In a power duct the earth bar is fixed to the housing, but the joint that it feeds moves up to 0.2 mm lengthwise as the live bars warm. This part connects the two, with at least 40% of the conductance of a 40 x 6 mm copper bar.

y runs from the joint's 12 mm bolt back toward the earth bar, z from the bolt, depth inward from the bar's inner face. The bar ends at y 71 and has M5 studs at y 79 and 95, z ±10. The joint clamps at depth -1.5 to 1.5, between a 40 x 30 mm nut and a plate that begins at y 40. Another conductor slides in from beyond the bolt, up to 1 mm from its axis.

At y 57, z -18, a rivet's tail reaches depth 2.6. A casing wall stands at depth 10. Indoor use; 2,000 a year.

A solid strip would pass the bars' growth on to its bolts, so the link is a pack of 15 copper foils, 0.2 mm thick and 40 mm high. Together they have 120 mm², half of the copper bar's 240. Loose foils bend 15² = 225 times more easily than one 3 mm strip.

The foils stay loose in a loop between the two ends. There they are press-welded into solid palms, which can be clamped, and the link is tinned.

The loop takes 29.6 of the 31 mm between the earth bar's end and the joint's plate. It bows inward by 5.3 mm, which clears the rivet's tail by 2.7 mm and the casing by 10 - 8.3 = 1.7 mm.

Four 5.5 mm holes fit the bar's studs. The joint's palm lies 1.5 mm further out than the first, at the clamp's depth. It stops 1 mm short of the bolt's axis, with half of a 21 mm hole to pass the bolt.

The model, in FreeCAD:

```python
"""Earth link. The expansion piece between the earth bar and the joint pack. Its foils are press-welded into two solid palms
and lie loose in the loop; the pack is drawn as one.
x = 0 is the earth bar's inner face, and depth runs toward -X. The joint's bolt is at y 238, z 46; the earth bar lies toward smaller y."""

import FreeCAD as App
import Part
from FreeCAD import Vector
from math import cos, radians, sin

FOOT_Z = 8  # underside of the duct's housing
BAR_Z = FOOT_Z + 38
JOINT_Y = 238
JOINT_REACH = 90  # from y = 0 to the joint bolt at the earth bar's other end
STUD_HOLE = 5.5
EARTH_T = 3
EARTH_R = 2
EARTH_NOTCH_D = 21
EARTH_GAP = 1  # bar and link stop short of their bolts' axes
EARTH_Y = (EARTH_GAP - JOINT_REACH, 167)  # the link goes on from its far end
JOGGLE = 1.5
LINK_H = 40
LINK_Y = (135, JOINT_Y - EARTH_GAP)
LINK_R, LINK_ANGLE, LINK_DEPTH, LINK_CREST = 3, 45, 5.3, 10  # its loop gives 0.2 under about 50 N
LINK_BENDS = Vector(sin(radians(LINK_ANGLE)), 1 - cos(radians(LINK_ANGLE)), 0) * (2 * LINK_R + EARTH_T)  # run and rise of a flank's two bends
LINK_FLANKS = [(rise - LINK_BENDS.y) / sin(radians(LINK_ANGLE)) for rise in (LINK_DEPTH, LINK_DEPTH + EARTH_T - JOGGLE)]
LINK_RUN = sum(LINK_FLANKS) * cos(radians(LINK_ANGLE)) + 2 * LINK_BENDS.x + LINK_CREST
LINK = [
    EARTH_Y[1] - LINK_Y[0], (-LINK_ANGLE, LINK_R), LINK_FLANKS[0], (LINK_ANGLE, LINK_R), LINK_CREST,
    (LINK_ANGLE, LINK_R), LINK_FLANKS[1], (-LINK_ANGLE, LINK_R), LINK_Y[1] - EARTH_Y[1] - LINK_RUN]
LINK_STUD_PITCH = (16, 20)  # four M5, clinched flush in the earth bar
LINK_STUDS = [((LINK_Y[0] + EARTH_Y[1] + i * LINK_STUD_PITCH[0]) / 2, BAR_Z + k * LINK_STUD_PITCH[1] / 2) for i in (-1, 1) for k in (-1, 1)]


def sheet_section(start, thickness, folds):
    """The section of a folded sheet."""
    # it sets out along +Y; positive angles turn it towards +X
    here, way, left = start, Vector(0, 1, 0), Vector(1, 0, 0)
    sides = (thickness / 2, -thickness / 2)
    near = Part.makeLine(*[here + left * side for side in sides])
    runs = ([], [])  # the edges along each side
    for fold in folds:
        if isinstance(fold, tuple):
            angle, radius = fold
            centre = here + left * ((radius + thickness / 2) * (1 if angle > 0 else -1))
            half, full = [App.Rotation(Vector(0, 0, -1), angle * part) for part in (0.5, 1)]
            for side, run in zip(sides, runs):
                arm = here + left * side - centre
                run.append(Part.Arc(centre + arm, centre + half.multVec(arm), centre + full.multVec(arm)).toShape())
            here, way, left = centre + full.multVec(here - centre), full.multVec(way), full.multVec(left)
        else:
            for side, run in zip(sides, runs):
                run.append(Part.makeLine(here + left * side, here + left * side + way * fold))
            here = here + way * fold
    far = Part.makeLine(*[here + left * side for side in sides])
    return Part.Face(Part.Wire([near] + runs[0] + [far] + runs[1][::-1]))


section = sheet_section(Vector(-EARTH_T / 2, LINK_Y[0], BAR_Z - LINK_H / 2), EARTH_T, LINK)
link = section.extrude(Vector(0, 0, LINK_H))

# the palms' corners: the only edges along X
corners = [e for e in link.Edges if e.BoundBox.YLength < 0.01 and e.BoundBox.ZLength < 0.01]
link = link.makeFillet(EARTH_R, corners)

notch = Part.makeCylinder(EARTH_NOTCH_D / 2, 2 * EARTH_T, Vector(-EARTH_T, JOINT_Y, BAR_Z), Vector(1, 0, 0))
studs = [Part.makeCylinder(STUD_HOLE / 2, EARTH_T, Vector(-EARTH_T, y, z), Vector(1, 0, 0)) for y, z in LINK_STUDS]
link = link.cut([notch] + studs)

result = link
Part.show(result)
```
